In a motor's holding brake, this moving plate is pushed onto a friction disc by six springs of 24 N and pulled off it by a magnet, over 0.15 mm. All diameters are about the shaft, which is 12 mm thick here; angles start at the magnet's wire exit. The magnet's poles cover 13 to 26 mm and 40 to 52 mm diameter, and the flux between them is 0.30 mWb when it lifts the plate. The springs, 4 mm across, press on a 46 mm circle at 30° and every 60° on. On the other face the disc touches from 32 to 41 mm and passes on 1.05 N m. Three fixed posts of 4.5 mm on a 47 mm circle at 60, 180 and 300° are there to guide the plate. At 0° a wire channel 6.4 mm wide occupies everything beyond radius 22.2 mm. The housing is 52.6 mm wide. Build rate: 30,000 a year.

The plate must conduct flux, stay flat and slide freely. Soft S235 sheet does the first; blanking followed by grinding on both faces gives the second.

Its thickness follows from the flux, which crosses the plate at the inner pole's edge. At 2.8 mm the section there is π × 26 × 2.8 = 229 mm², so 0.30 mWb makes 1.3 T, below saturation. The diameter of 52 mm matches the outer pole's and covers the springs. A 14 mm bore clears the shaft by 1 mm and loses little of the inner pole.

The rim has three open notches, 4.7 mm wide, that run on the posts with 0.1 mm a side. They stop the plate from turning: 1.05 N m at 23.5 mm radius is 45 N, or 15 N a post if they share it. Open notches need no thin web outside the posts.

A fourth notch, 8.5 mm wide, leaves about 1 mm round the wire channel. Corners at the rim are rounded by 1.5 mm.

The model, in build123d:

```python
"""Armature."""

import math
from build123d import *

BRAKE_D = 52
LEAD_SLOT_W = 6.5
GUIDE_X = 25.8
GUIDE_H = 3.6
GUIDE_ROOM = 1
BRAKE_PCD = 47
SPACER_ANGLES = (60, 180, 300)
ARMATURE_T = 2.8
ARMATURE_ID = 14
GUIDE_PLAY = 0.2
SPACER_D = 4.5


def notches(places, width):
    """Slots with a round end at each place, open along its x."""
    with BuildSketch() as slots:
        with Locations(*places):
            SlotCenterPoint((width, 0), (0, 0), width)
    return slots.sketch


def brake_rim(guided=()):
    """Round, with a notch for the lead guide, and one for the spacer at each of these angles."""
    with BuildSketch() as rim:
        Circle(BRAKE_D / 2)
        with Locations((GUIDE_X - GUIDE_H - GUIDE_ROOM, 0)):
            RectangleRounded(BRAKE_D, LEAD_SLOT_W + 2 * GUIDE_ROOM, 1.5, align=(Align.MIN, Align.CENTER), mode=Mode.SUBTRACT)
        for angle in guided:
            add(notches([Rot(0, 0, angle) * Pos(BRAKE_PCD / 2, 0)], SPACER_D + GUIDE_PLAY), mode=Mode.SUBTRACT)
        fillet([v for v in rim.vertices() if math.hypot(v.X, v.Y) > BRAKE_D / 2 - 0.01], 1.5)
    return rim.sketch


with BuildPart() as armature:
    extrude(brake_rim(SPACER_ANGLES), ARMATURE_T)
    Hole(ARMATURE_ID / 2)

result = armature.part
```
